- Lid of the dish at the top of a drone's mast, over a satellite receiver and compass.
- Dish rim, the datum (z = 0, z up): 70.1 mm outside, 66.9 mm inside, flat, in ABS. The lid is never opened again.
- The receiver's antenna, 24 x 24 mm and centred, rises to z = +0.7 and must see the whole sky through the lid.
- Rain, spray, sun, and a dip under 1 m of water. It is the highest point, so it meets the ground first if the drone turns over.
- One per drone, 3,000 a year.

Radio has to pass, so metal and carbon are out. I choose ABS, which lets the signal through and bonds to the dish. It is moulded and parted at the rim.

The top is a shallow dome that rises 5 mm. Water runs off it, and it is stiffer than a flat disc if the drone lands on it. The middle is 1.7 mm thick. Its underside stands 3.3 mm above the rim there, so the antenna has 2.6 mm of air over its middle.

A spigot 66.6 mm across reaches 1.6 mm down into the dish. It centres the lid with about 0.15 mm a side for adhesive and gives the bond a second face besides the flat rim. Its lower edge is bevelled to find the dish. The outside matches the dish at 70.1 mm, and the edge above is rounded to 1.5 mm, so there is no step to catch line.

The part in CadQuery (millimetres):

```python
"""Antenna cap."""

import math

import cadquery as cq

CAP_D, CAP_SEAM, CAP_TOP = 70, 97, 102

edge, lip, rise = CAP_D / 2 + 0.05, CAP_D / 2 - 1.7, CAP_TOP - CAP_SEAM


def dome_mid(top, x, z):
    """Middle of the arc that leaves (0, top) level and ends at (x, z)."""
    drop = top - z
    radius = (x**2 + drop**2) / (2 * drop)
    half = math.atan2(drop, x)
    return radius * math.sin(half), top - radius * (1 - math.cos(half))


cap = (
    cq.Workplane("XZ")
    .moveTo(lip - 1.3, 0.9)
    .lineTo(lip - 1.2, -1.6)
    .lineTo(lip - 0.3, -1.6)
    .lineTo(lip, -1.2)
    .lineTo(lip, 0)
    .lineTo(edge, 0)
    .lineTo(edge - 0.03, 1)
    .radiusArc((edge - 1.4, 2.5), -1.5)
    .threePointArc(dome_mid(rise, edge - 1.4, 2.5), (0, rise))
    .lineTo(0, rise - 1.7)
    .threePointArc(dome_mid(rise - 1.7, lip - 1.3, 0.9), (lip - 1.3, 0.9))
    .close()
    .revolve(360, (0, 0), (0, 1))
)

result = cap
```
